The robot's main cable bundle, 32 mm across, climbs through the hollow first joint and twists there by ±170° all day. Please design what keeps it off the metal.

Heights are from the machined underside of the turning deck, z = 0. A steel tube with a 102 mm bore stands from z = -20 to its flat top at z = 50. Above it is a rough cast hole of 120 mm, which ends at the deck's top, z = 68. A rubber cap with a 133 mm inside diameter stretches over your part; its rim reaches from z = 70 to 78.

Leave a clear way of at least 80 mm for plugs. The part must stay put without screws, as none can be reached. Oil mist and fine chips are about. We need 10 a year.

Cable jackets will rub here, so the surface has to be slippery and free of edges. Acetal does that, bears oil, and turns cleanly from bar; ten a year pay for no mould.

The sleeve is 102.1 mm outside, 0.1 mm over the tube's bore. This press fit alone does not hold it: on this diameter acetal shrinks about 0.01 mm more than steel for each °C, so the part is loose once it is 10 °C colder than when it was pressed in, and sooner after it has crept. With the fit alone it could then work its way up, so its lower end has a bead that snaps out under the tube: 104 mm across at z = -20.5, tapering to 101 mm at z = -24. The chamfer on the tube's lower edge opens to 103.2 mm, and the bead reaches 0.4 mm beyond it all round. The tube's bore squeezes the bead by 1.9% on its way through, which acetal bears. While the part is pressed in, a ring must back the tube's lower end, or the tube may be pushed out of the deck. A 116 mm shoulder sits on the tube's top at z = 50 and sets the height. It passes the cast hole with 2 mm all round, so the rough casting never locates it. The lower end stands 4 mm below the tube and covers its edge.

The bore is 92 mm, which leaves a wall of 5 mm and more than the 80 mm asked. At the top, where the bundle bends away, the mouth has a 6 mm radius, as a chamfer would leave two corners to rub on. The bore's lower end has a radius of 3 mm, where a 0.6 mm chamfer would still be an edge. The 134 mm flange lies 2 mm above the deck, covers the hole's edge, and stretches the cap by 1 mm.

The model, in CadQuery:

```python
"""Deck liner. Keeps the trunk off the centre tube and the cast hole of the deck."""

import cadquery as cq

# Half section: radius, z and, where a corner is rounded, its radius
DECK_LINER = [(46, -24, 3), (50.5, -24), (52, -20.5), (51.05, -20.5),  # the bead snaps out under the centre tube
              (51.05, 50), (58, 50, 0.6), (58, 70), (67, 70, 0.6), (67, 78, 0.6), (46, 78, 6)]


def outline(corners):
    """A polygon through (x, y) or (x, y, corner radius)."""
    sketch = cq.Sketch().polygon([c[:2] for c in [*corners, corners[0]]])
    for corner in corners:
        if len(corner) > 2:
            nearest = cq.selectors.NearestToPointSelector((*corner[:2], 0))
            sketch = sketch.reset().vertices(nearest).fillet(corner[2])
    return sketch.reset()


result = cq.Workplane("XZ").placeSketch(outline(DECK_LINER)).revolve(360, (0, 0, 0), (0, 1, 0))
```
